Loose cover for a small heated cleaning bath, lifted off by hand. Datum: centre of the tank, at the top of its rim.

- Tank rim: 176 x 162 mm with 12 mm corners. The highest water level is 9 mm below the datum; there the opening is 150 x 137 mm with 25 mm corners, and it is wider above.
- Basket handles: at each end two 2.8 mm wires, 50 mm apart, lie across the rim and carry the lid. Their flat runs go from 76 to 88 mm out; inside, their legs stand 140.8 mm apart.
- Lid handle: a strap 122 x 16 mm, joined by an 11 mm tab at each end. Its middle stands 2.5 mm above the tabs' seat and must not stick up above the lid; fingertips have to get under it.
- Steam and splashes should run back into the bath.
- Up to 80 °C, with detergent.
- 20,000 a year.

It carries only its own weight, so 0.6 mm 304 is enough, drawn and trimmed. The rim repeats the tank's 176 x 162 mm outline; its lip, 3.8 mm below the top, rests on the wires.

Inside, a dish 9 mm deep sinks the strap below the rim. It is 143 x 130 mm at its mouth and narrows to 135 mm at its floor, so it fits between the handles' legs. Fingers need more than the strap's own 2.5 mm, so a well of 90 x 62 mm goes 6 mm deeper beneath it, with flat metal left for the tabs.

The well's underside comes down 9 mm below the tank's rim, just to the highest water level, so it could not be deeper. Walls slope 25 degrees with 3 and 4 mm edge radii, which draws easily and leads condensate to the middle to drip back.

Over a bath at 80 °C the well is about as hot as the water, and its bare steel would burn fingertips under the strap in about a second. So the well gets a 1.5 mm silicone lining over its floor and walls, which passes heat slowly enough for a lift of a few seconds. It is a moulded piece of its own, glued in with silicone adhesive once the lid is trimmed; the program builds the steel that it fits.

The strap's designer is asked for a 1.5 mm silicone sleeve wherever the strap crosses the well, and for a middle that stands 6 mm above its seat. At 2.5 mm, lining and sleeve would leave only 2.5 + 6 - 3 = 5.5 mm for the fingertips. At 6 mm they have 6 + 6 - 3 = 9 mm, with nearly 20 mm either side of the sleeve, and the sleeve on the 1.2 mm strap tops out at 8.7 mm, still below the rim. The lid must not be made before the strap has both: a bare strap is steel too, heated by the lid through its tabs, and can burn the fingers that lift it.

CAD program (CadQuery, mm):

```python
"""Lid. Its top lies on z = 0, 6.6 mm above the brief's datum."""

import cadquery as cq

RIM_W = 176
RIM_D = 162
RIM_R = 12
LIP, SKIRT_SLOPE, SKIRT_R = 1.8, 25, 1.6
TANK_H = 70
LID_T, LID_SKIRT = 0.6, 3.8
DISH_W, DISH_D, DISH_R, DISH_H, DISH_SLOPE, DISH_EDGE = 143, 130, 34, 9, 25, 3
WELL_W, WELL_D, WELL_R, WELL_EDGE = 90, 62, 30, 4
WELL_H = 6  # its underside comes down to the highest water level; a 1.5 mm silicone lining is glued in later
MARGIN = 2  # spare width around the rim, trimmed off once the sheet is hollowed


def rounded(width, depth, radius, z=0):
    """A rounded rectangle at height z, ready to extrude."""
    outline = cq.Sketch().rect(width, depth).vertices().fillet(radius)
    return cq.Workplane("XY", origin=(0, 0, z)).placeSketch(outline)


def rim_form(skirt, sheet, margin):
    """A block whose top, on z = 0, is a rim: flat flange, sloping skirt and lip, run on by the margin."""
    foot = sheet - skirt
    w, d = RIM_W - 2 * LIP, RIM_D - 2 * LIP
    flange = rounded(w, d, RIM_R - LIP, foot).extrude(skirt - sheet, taper=SKIRT_SLOPE)
    block = rounded(RIM_W + 2 * margin, RIM_D + 2 * margin, RIM_R + margin, foot).extrude(-TANK_H - 20)
    skirt_foot = cq.selectors.BoxSelector(
        (-w / 2 - 0.1, -d / 2 - 0.1, foot - 0.1), (w / 2 + 0.1, d / 2 + 0.1, foot + 0.1), boundingbox=True
    )
    return (
        block.union(flange)
        .edges(skirt_foot).fillet(SKIRT_R)
        .faces(">Z").edges().fillet(SKIRT_R + sheet)
    )


def press(form, size, z, depth, slope, edge):
    """Sink a rounded pocket whose mouth lies z under the rim, and round its mouth and floor."""
    w, d, _ = size
    around = cq.selectors.BoxSelector(
        (-w / 2 - 1, -d / 2 - 1, -z - depth - 1), (w / 2 + 1, d / 2 + 1, -z + 1), boundingbox=True
    )
    return (
        form.cut(rounded(*size, -z).extrude(-depth, taper=slope))
        .edges(around)
        .filter(lambda e: e.BoundingBox().zlen < 0.01)
        .fillet(edge)
    )


form = rim_form(LID_SKIRT, LID_T, MARGIN)
form = press(form, (DISH_W, DISH_D, DISH_R), 0, DISH_H, DISH_SLOPE, DISH_EDGE)
form = press(form, (WELL_W, WELL_D, WELL_R), DISH_H, WELL_H, DISH_SLOPE, WELL_EDGE)

sheet = form.faces("<Z").shell(-LID_T)

result = sheet.intersect(rounded(RIM_W, RIM_D, RIM_R, 1).extrude(-TANK_H / 2))
```
